- Holds the focusing lens of a laser cutting head, and a drawer with the cover glass. 200 a year.
- Datum: the head body's lower face; depths downward. The body has an M36 × 1.5 thread, 13 mm deep, round a 25 mm beam.
- Lens: 28 mm across, 3 mm at the edge, rim seated at 46 mm. An M30 × 1 ring, 11 mm long, holds it from below.
- The nozzle cone meets the barrel at 86 mm: flange 60 mm across, four M3 screws at 26 mm radius, 20° either side of the y axis, and two 3 mm dowels on that axis at ±25.5 mm.
- The drawer slides in along x: 41.9 mm wide, 13 mm deep, flush with the cone joint. An M3 thumb screw holds it, 18 mm above the joint.
- Nitrogen at 20 bar under the glass, sealed at 37 mm, pushes drawer and cone apart with 2.2 kN.
- Stray laser heat, dust.

Lens, glass and nozzle must share one axis, so thread, lens seat and bores are turned on one piece of aluminium 6061-T6, which also carries heat up to the head body. Milling follows only for the drawer.

The lens sits on a step from 25 to 28.1 mm at 46 mm depth. Below it the M30 thread runs to 65 mm, and a 31 mm bore lets the ring pass to it.

The drawer's way is a slot 42 mm wide and 13 mm deep, right across the end. It leaves two lands, 9 mm deep at the middle, and these carry the cone's screws and dowels. The gas load is 2,200/4 = 550 N for each M3 screw, about 110 MPa, into threads 9 mm deep.

A 60 mm outside diameter matches the cone and gives those lands their width. The thumb screw's thread is 8 mm deep in the thick wall above the slot, clear of the bore.

The part in FreeCAD (millimetres):

```python
"""Focus barrel, drawn upside down: z = 0 is the head body's lower face, and z is the depth below it."""

import math
import FreeCAD as App
import Part
from FreeCAD import Vector

PITCH = {3: 0.5, 4: 0.7, 5: 0.8, 6: 1, 8: 1.25, 10: 1.5, 12: 1.75, 16: 2}
LEAD_IN = 0.5


def polar(radius, angle):
    return radius * math.cos(math.radians(angle)), radius * math.sin(math.radians(angle))


def half_section(points):
    """A section to revolve about z, from (diameter, height)."""
    corners = [Vector(d / 2, 0, z) for d, z in points]
    return Part.Face(Part.makePolygon(corners + corners[:1]))


def revolved(points):
    return half_section(points).revolve(Vector(0, 0, 0), Vector(0, 0, 1), 360)


def drill(d, depth, core, drilled):
    """A blind hole down from z = 0: d wide to its depth, then the core drill and its point."""
    point = 0.18 * core
    return revolved([(0, 0), (d, 0), (d, -depth), (core, -depth), (core, -drilled), (0, -drilled - point)])


def tapped(d, depth):
    pitch = PITCH[d]
    return drill(d, depth, d - pitch, depth + 3 * pitch)


def reamed(d, depth, spare=2):
    """spare is the drilling past the reamer's end."""
    return drill(d, depth, d - 0.2, depth + spare)


def line(start, steps, out):
    """The wall as (diameter, z), with its edges broken; out is 1 for the outside and -1 for the bore."""
    points, z = [], start
    cut = 2 * LEAD_IN * out
    for k, (d, end) in enumerate(steps):
        before = (d - steps[k - 1][0]) * out if k else 99
        after = (d - steps[k + 1][0]) * out if k + 1 < len(steps) else 99
        points += [(d - cut, z), (d, z + LEAD_IN)] if before > 2.5 * LEAD_IN else [(d, z)]
        points += [(d, end - LEAD_IN), (d - cut, end)] if after > 2.5 * LEAD_IN else [(d, end)]
        z = end
    return points


def turned(start, outside, bore):
    """A round piece along z. Outside and bore are steps (diameter, up to z) from start on."""
    return revolved(line(start, outside, 1) + line(start, bore, -1)[::-1])


APERTURE, LENS, BARREL_THREAD, LENS_THREAD = 25, 28, 36, 30
BARREL_D = 60
BARREL_END = 86
FOCUS_SEAT, LENS_ROOM = 46, 65  # the focus lies 1 past the nozzle
DRAWER_WIDE, DRAWER_DEEP, DRAWER_LIP = 42, 13, 10
FOCUS_BARREL = turned(
    -12,
    [(BARREL_THREAD, -3.5), (BARREL_THREAD - 2.5, 0), (BARREL_D, BARREL_END)],
    [(APERTURE, FOCUS_SEAT), (LENS + 0.1, FOCUS_SEAT + 4), (LENS_THREAD, LENS_ROOM), (LENS_THREAD + 1, BARREL_END)],
)
CONE_SCREWS = [polar(26, angle) for angle in (70, 110, 250, 290)]
CONE_DOWELS = [(0, -25.5), (0, 25.5)]
CONE_PIN = (3, 10)

# way of the drawer
way_length = BARREL_D + 8
BARREL_CUTS = [
    Part.makeBox(way_length, DRAWER_WIDE, DRAWER_DEEP, Vector(-way_length / 2, -DRAWER_WIDE / 2, BARREL_END - DRAWER_DEEP))
]

# nozzle cone
BARREL_CUTS += [tapped(3, 9).translated(Vector(x, y, BARREL_END)) for x, y in CONE_SCREWS]

# dowels
BARREL_CUTS += [reamed(CONE_PIN[0], 6).translated(Vector(x, y, BARREL_END)) for x, y in CONE_DOWELS]

# drawer
DRAWER_THREAD = tapped(3, 8)
DRAWER_THREAD.Placement = App.Placement(
    Vector(BARREL_D / 2, 0, BARREL_END - DRAWER_DEEP - DRAWER_LIP / 2),
    App.Rotation(Vector(0, 1, 0), 90),
)

result = FOCUS_BARREL
for tool in BARREL_CUTS + [DRAWER_THREAD]:
    result = result.cut(tool)
Part.show(result)
```
